Dirt blown into a vacuum dock's bag must not escape where the pipe meets the bag's card collar. The pipe ends in a round pocket of 43.3 mm diameter, and its bore there is 31 mm. From the pocket's floor, the holder's face is at 1.8 mm and the collar's back at 1.9 mm. The collar's hole is 34 mm, and lips in front keep the collar from moving away. At each bag change the collar slides across the pocket, parallel to its floor. Any leak would carry dust past the bag to the fan. Design the ring that fills this joint; 100,000 are needed a year.

The collar slides across this ring, so the ring must press lightly and spring back. I cut it from soft foam with a steel-rule die.

It is 3 mm thick in a space of 1.9 mm, so the collar squeezes it by 1.1 mm, or 37%. That also pushes the card against its lips and takes up differences in the card's thickness. More than half of the ring lies within the pocket, whose wall keeps the passing card from dragging it off. Glue on the pocket's floor holds it in while the bag is out.

The outside is 43 mm, an easy fit in the pocket. The bore is 31 mm, level with the pipe, so no edge stands in the stream to gather hair. Between the collar's 34 mm hole and the ring's outside, 4.5 mm of foam still bears on the card all round.

CAD program (CadQuery, mm):

```python
"""Bag seal."""

import cadquery as cq


def washer(outer, bore, thick):
    return cq.Workplane("XY").circle(outer / 2).circle(bore / 2).extrude(thick)


BAG_SEAL = (43.0, 31.0, 3.0)

result = washer(*BAG_SEAL)
```
